Four AAA cells lie side by side in the back of a toy's remote. The door over them must open only with a tool, and whatever secures it must stay with it. Datum: centre of the door's outer face, z inward, x the long way, mm.

- Opening in the rear shell: 67.4 x 47.8, corner radius 3.2, with a seat at z = 1.6.
- At the -x end two windows behind the shell's skin, at y = ±12: 7.4 wide, from z = 1.55 to 3.3, reaching to x = -35.5.
- At x = 29.9, y = 0: a round cup, 6.8 across and 1.6 deep below the seat, with a cored hole for a 2.2 mm tapping screw.
- Bay: 50 x 45. The cells lie along x and come down to z = 2.05 at their largest. They must not rattle out of line.
- The remote, about 140 g with its cells, rests on the door when put down.
- Adults open it with a screwdriver and a fingernail. 100,000 a year.

The door is a moulded ABS plate, 67 x 47.4 x 1.6 mm, flush with the shell and with 0.2 mm of play all round. Two tongues, 7 mm wide and 1.2 mm thick, reach 1.6 mm past the plate's edge, behind the shell's skin. They hold one end, so a single screw at the other is enough.

The screw has to stay in the door. Its hole is 1.9 mm, smaller than the 2.2 mm thread. A screw with a thinner neck is driven through once, and then its thread can't fall back. The head sits in a recess, and a round boss behind it fills the shell's cup and leaves 1.3 mm of plastic under the head.

Two ribs across the inside stand 0.4 mm proud and end at z = 2.0, just short of the largest cell. They keep the cells down without pressing on them.

A nick in the edge beside the screw, 8 mm long and hollowed behind, takes a fingernail.

The part in FreeCAD (millimetres):

```python
"""Battery door, drawn in the remote's axes: the centre of its outer face lies at (0, 0.5, -31), and z points inward."""

import math
import FreeCAD as App
import Part
from FreeCAD import Vector

DRAFT = 1
HUMP_Z = -31
RIB_T = 1.2
WELL_D = 4.8
AAA_D = 10.3
AAA_L = 44.3
AAA_Z = -23.7
BOX_W = 45
BOX_Y = 0.5
DOOR, DOOR_T, DOOR_SCREW, DOOR_CUP = (67, 47.4), 1.6, (29.9, BOX_Y), 1.6
DOOR_HOLE_D = 1.9
NICK, NICK_Y, NICK_UNDERCUT = (1.5, 8), 11, (1, 0.7)  # for a fingernail
TONGUE_Y, TONGUE_W, TONGUE_L, TONGUE_ROOT = 12, 7, 1.6, 1.4


def rod(d, z0, z1):
    return Part.makeCylinder(d / 2, z1 - z0, Vector(0, 0, z0))


def post(d, z0, z1):
    """A round boss or core pin, d across at z1 and wider by the draft toward z0."""
    more = abs(z1 - z0) * math.tan(math.radians(DRAFT))
    return Part.makeCone(d / 2 + more, d / 2, z1 - z0, Vector(0, 0, z0))


def rectangle(w, l, z, r=0):
    """A centred rectangular wire at height z, with corners of radius r."""
    x, y = w / 2, l / 2
    if not r:
        return Part.makePolygon([Vector(-x, -y, z), Vector(x, -y, z), Vector(x, y, z), Vector(-x, y, z),
                                 Vector(-x, -y, z)])
    k = r * (1 - math.sqrt(0.5))
    return Part.Wire([
        Part.LineSegment(Vector(r - x, -y, z), Vector(x - r, -y, z)).toShape(),
        Part.Arc(Vector(x - r, -y, z), Vector(x - k, k - y, z), Vector(x, r - y, z)).toShape(),
        Part.LineSegment(Vector(x, r - y, z), Vector(x, y - r, z)).toShape(),
        Part.Arc(Vector(x, y - r, z), Vector(x - k, y - k, z), Vector(x - r, y, z)).toShape(),
        Part.LineSegment(Vector(x - r, y, z), Vector(r - x, y, z)).toShape(),
        Part.Arc(Vector(r - x, y, z), Vector(k - x, y - k, z), Vector(-x, y - r, z)).toShape(),
        Part.LineSegment(Vector(-x, y - r, z), Vector(-x, r - y, z)).toShape(),
        Part.Arc(Vector(-x, r - y, z), Vector(k - x, k - y, z), Vector(r - x, -y, z)).toShape(),
    ])


def block(w, l, z0, z1, r=0, draft=DRAFT):
    """A rib or pocket, w by l at z1 and wider by the draft toward z0."""
    more = abs(z1 - z0) * math.tan(math.radians(draft))
    wide = rectangle(w + 2 * more, l + 2 * more, z0, r + more if r else 0)
    return Part.makeLoft([wide, rectangle(w, l, z1, r)], True, True)


def slab(points, width):
    """A side profile, extruded evenly to both sides."""
    corners = [Vector(x, -width / 2, z) for x, z in points]
    return Part.Face(Part.makePolygon(corners + corners[:1])).extrude(Vector(0, width, 0))


def door_plate(grow, z0, z1):
    plate = block(DOOR[0] + 2 * grow, DOOR[1] + 2 * grow, z0, z1, 3 + grow)
    return plate.translated(Vector(0, BOX_Y, 0))


SEAT_Z = HUMP_Z + DOOR_T
DOOR_SCREW_Z = HUMP_Z + 1.9
TONGUES = [(-DOOR[0] / 2, BOX_Y + s * TONGUE_Y) for s in (-1, 1)]


def nick_undercut():
    """The room behind the door's nick, into which a fingernail hooks."""
    room = block(2 * (NICK[0] + NICK_UNDERCUT[0]), NICK[1] - 0.4, SEAT_Z + 0.1, SEAT_Z - NICK_UNDERCUT[1], 0.8)
    return room.translated(Vector(DOOR[0] / 2, BOX_Y + NICK_Y, 0))


door = door_plate(0, SEAT_Z, HUMP_Z)
tongue = slab([(TONGUE_ROOT, SEAT_Z - 0.5), (0.2, SEAT_Z - 0.5), (0.2, SEAT_Z), (0.4 - TONGUE_L, SEAT_Z),
               (-TONGUE_L, SEAT_Z + 0.3), (-TONGUE_L, SEAT_Z + RIB_T), (TONGUE_ROOT, SEAT_Z + RIB_T)], TONGUE_W)
for x, y in TONGUES:
    door = door.fuse(tongue.translated(Vector(x, y, 0)))

screw = Vector(*DOOR_SCREW, 0)
door = door.fuse(post(WELL_D + 1.5, SEAT_Z - 0.5, SEAT_Z + DOOR_CUP).translated(screw))
door = door.cut(post(WELL_D - 0.4, HUMP_Z - 1, DOOR_SCREW_Z).translated(screw))
door = door.cut(rod(DOOR_HOLE_D, HUMP_Z, SEAT_Z + DOOR_CUP).translated(screw))

nick = block(2 * NICK[0], NICK[1], HUMP_Z - 0.1, SEAT_Z + 0.1, 1)
door = door.cut(nick.translated(Vector(DOOR[0] / 2, BOX_Y + NICK_Y, 0)))
door = door.cut(nick_undercut())

# Ribs that keep the cells down
rib = block(RIB_T, BOX_W - 3, SEAT_Z - 0.5, AAA_Z - AAA_D / 2 - 0.15)
for s in (-1, 1):
    door = door.fuse(rib.translated(Vector(s * AAA_L / 4, BOX_Y, 0)))

result = door.removeSplitter()
Part.show(result)
```
